Inside a robot's forearm joint, a hollow shaft of 57 mm bore spins at up to 2,500 rpm. A 16 mm torch cable and four leads of 5 and 6 mm pass through it and would rub. Something has to line the way.

Measure from the reducer's output face, backwards. The spinning bore ends at 205 mm. From 206.5 mm on, a fixed guide with a 48 mm mouth leads the cables in. The output face has a 61 mm opening. In front of it sits the forearm, which turns slowly with the cables; it has a recess Ø66 and 3 mm deep facing the reducer, and a 56 mm bore beyond. The cables may press sideways with some 20 N. One per robot, 400 a year.

The liner should turn with the cables, so it is held by the forearm and reaches back through the spinning shaft without touching it. I turn it from aluminium tube and anodise it.

A collar, Ø65.8 and 2.9 mm thick, lies in the forearm's recess and is trapped there by the reducer's output face. No screws are needed. If the collar were exactly as thick as the recess is deep, the least excess would hold the forearm off the reducer. So I turn it to 2.9 ± 0.05 mm, anodising included, and ask the forearm's designer to keep the recess 3 to 3.05 mm deep. Behind it the tube is 54 mm outside and 50 inside, which leaves 1.5 mm to the shaft all round. It ends at 205.5 mm, just past the shaft and 1 mm short of the fixed guide, whose narrower mouth keeps the cables off the tube's rear edge.

Only one end is held, so I check the droop. With 20 N at the free end, the 2 mm wall bends 20 × 205³ / (3 × 69,000 × 110,600) = 0.008 mm. The collar's play counts for more: up to 0.2 mm in the recess tilts the free end by 0.2 × 205.5 / 65.8 = 0.62 mm, and the 0.1 mm round the collar adds to that. Some 0.8 mm to the shaft remains. The front edge of the bore has a 1 mm chamfer where the cables leave.

CAD program (CadQuery, mm):

```python
"""Guard tube, along z, which runs forward into the forearm. The reducer's output face lies at z = 318."""

import cadquery as cq

J4_FACE = 28
J4_SEAT = 290
J4_COLLAR_X = 113
J4_OUT_X, GUARD_COLLAR, GUARD_END = J4_SEAT + J4_FACE, 66, J4_COLLAR_X - 0.5
GUARD_COLLAR_T = 2.9  # within 0.05, anodised: thinner than its recess, which is 3 deep
GUARD_TUBE = [(25, GUARD_END), (26.5, GUARD_END), (27, GUARD_END + 0.5), (27, J4_OUT_X), (GUARD_COLLAR / 2 - 0.1, J4_OUT_X), (GUARD_COLLAR / 2 - 0.1, J4_OUT_X + GUARD_COLLAR_T), (26, J4_OUT_X + GUARD_COLLAR_T), (25, J4_OUT_X + GUARD_COLLAR_T - 1)]

tube = cq.Workplane("XZ").polyline(GUARD_TUBE).close().revolve(360, (0, 0, 0), (0, 1, 0))

result = tube
```
